Leads run up inside two rectangular aluminium tubes that carry the top of a care robot. Where they enter and leave, the sawn ends must not cut them; each tube has two ends, so we need 2,000 a year.

The tube measures 19.05 x 25.4 mm outside with 1.6 mm walls. Bolts in 9.4 mm sleeves cross it through the middle of its 25.4 mm depth, the nearest 13 mm from the end. The leads must pass before and behind these sleeves and never rub on them. The fullest side holds two leads next to each other, 3.8 and 3.0 mm thick. They may already have their plugs on. The robot shakes a little on sills, and nobody will look at this part again for years.

Soft rubber protects the leads and grips the tube by itself, so I mould the part in EPDM, which ages slowly.

A 2 mm flange with the tube's outline covers the sawn edge. The plug behind it is 7 mm long and so ends 1.3 mm short of the nearest sleeve. At the flange it is 0.3 mm larger than the tube's bore each way, which holds it; 1.5 degrees of draft make its tip slightly smaller, so it starts easily.

Two slots of 11 x 4 mm, 7.8 mm either side of the middle, form the lanes. Their inner edges lie 5.8 mm out, 1.1 mm past the sleeve's 4.7. With the slots at 6.8 mm only 0.1 mm would be left, and soft rubber gives as much under a light pull. There is still 1.3 mm of rubber outside each slot at the plug's tip. Nothing holds a slack lead off the sleeves further in, so each lead is drawn straight from slot to slot and kept so by a cable tie against the flange at both ends. Both leads of the full lane fit side by side. A 0.8 mm slit from each slot to the outside lets a lead in sideways, since no plug would go through. The middle is cored out.

CAD program (build123d, mm):

```python
"""Spine grommet. Its flange lies on the spine's end, at z = 0. A slit lets the leads into each lane."""

import math
from build123d import *

def sin(degrees):
    return math.sin(math.radians(degrees))


def cos(degrees):
    return math.cos(math.radians(degrees))


SIDES = (-1, 1)
DRAFT = 1.5
SPINE = (19.05, 25.4)
SPINE_WALL = 1.6
SPINE_LANE, GROMMET_SLOT, GROMMET_DEEP, GROMMET_T = 7.8, (11, 4), 7, 2  # a grommet in each end keeps the leads in two lanes, off the edges and the bolts' sleeves


def outline(wide, high, radius, x, y, z):
    """A rounded rectangle; two radii are those of its -y and its +y corners."""
    a, b, edges = wide / 2, high / 2, []
    for k, (sx, sy) in enumerate(((1, 1), (-1, 1), (-1, -1), (1, -1))):
        r = radius[sy > 0] if isinstance(radius, tuple) else radius
        edges.append(Edge.make_circle(r, Plane((x + sx * (a - r), y + sy * (b - r), z)), 90 * k, 90 * k + 90))
    return Wire([edge for p, q in zip(edges, edges[1:] + edges[:1]) for edge in (p, Edge.make_line(p @ 1, q @ 0))])


def slab(wide, high, radius, z0, z1, draft=DRAFT, at=(0, 0), inset=0.0):
    """A rounded rectangle at z0 that narrows toward z1 by its draft."""
    less = lambda by: tuple(r - by for r in radius) if isinstance(radius, tuple) else radius - by
    ends = [(z0, inset), (z1, inset + abs(z1 - z0) * sin(draft) / cos(draft))]
    wires = [outline(wide - 2 * by, high - 2 * by, less(by), *at, z) for z, by in ends]
    return Solid.make_loft(wires, ruled=True) if draft else Solid.extrude(Face(wires[0]), (0, 0, z1 - z0))


with BuildPart() as piece:
    add([slab(*SPINE, 1, 0, GROMMET_T, 0), slab(*SPINE, 2, 0, -GROMMET_DEEP, DRAFT, inset=SPINE_WALL - 0.15)])
    with BuildSketch():
        with Locations([(0, side * SPINE_LANE) for side in SIDES]):
            SlotOverall(*GROMMET_SLOT)
        with Locations([(0, side * (SPINE_LANE + 4)) for side in SIDES]):
            Rectangle(0.8, 6)
        RectangleRounded(GROMMET_SLOT[0], GROMMET_SLOT[1] + 1, 1)  # cored out
    extrude(amount=GROMMET_DEEP, both=True, mode=Mode.SUBTRACT)

result = piece.part
```
